In a gripper that holds wire coils from inside, an air cylinder at the top works a spider at the bottom, which spreads the jaws. This part joins the two.

Distances run down the axis from the end face of the cylinder's piston rod:

- The piston rod has an M8 thread, 14 mm deep.
- The spider is 14 mm thick with an M8 thread right through. Its far face is at 339 mm.
- A 4 mm lock nut sits against the piston rod, and another against the near face of the spider.
- With the jaws spread, a guide bore of 8.2 mm, through which the part slides, lies between 234 and 296 mm.
- Pull 633 N to grip, push up to 754 N to release, stroke 25 mm.
- Dusty indoor air, some splashes, no repainting.

Quantity: 500 a year.

Both threads are M8 and the guide is 8.2 mm, so a straight 8 mm bar fits everything without a shoulder. It is turned to length from stainless 304, which needs no coating that would wear off in the guide.

The length is 351 mm: 12 mm into the piston rod, 2 mm short of the thread's bottom, and 339 mm to the far face of the spider. A 0.5 mm chamfer at each end starts the threads.

Strength is ample. The pull gives 633 / 36.6 = 17 MPa over the thread's stress area. On release the free length is 234 mm, and the bar would buckle only at π² × 193,000 × 201 / 234² = 7.0 kN, nine times the push.

The part in FreeCAD (millimetres):

```python
"""Pull rod.

z = 0 is its upper end, 12 mm inside the piston rod, and z runs down toward the spider.
ROD_TOP, PIVOT_Z and SPIDER_Z count down from the robot's flange, 91 mm above the piston rod's end face.
"""

import math
import FreeCAD as App
import Part
from FreeCAD import Vector

ADAPTER_T = 11
TOP_DISC_T = 11
CAGE_Z = ADAPTER_T + TOP_DISC_T
CYLINDER_L = 62
ROD_D, ROD_TOP = 8, CAGE_Z + CYLINDER_L + 7 - 12
LINK_L = 31
PIVOT_Z = (356, 380)
LINK_ANGLE = 59
LINK_DROP = LINK_L * math.cos(math.radians(LINK_ANGLE))
JAW_PINS = (PIVOT_Z[0] + LINK_DROP, PIVOT_Z[1] + LINK_DROP, PIVOT_Z[1] + LINK_DROP + 11)
SPIDER_Z, SPIDER_T = JAW_PINS[2] + LINK_DROP, 14
ROD_L = round(SPIDER_Z + SPIDER_T / 2 - ROD_TOP)

rod = Part.makeCylinder(ROD_D / 2, ROD_L)
rod = rod.makeChamfer(0.5, [e for e in rod.Edges if isinstance(e.Curve, Part.Circle)])

result = rod
Part.show(result)
```
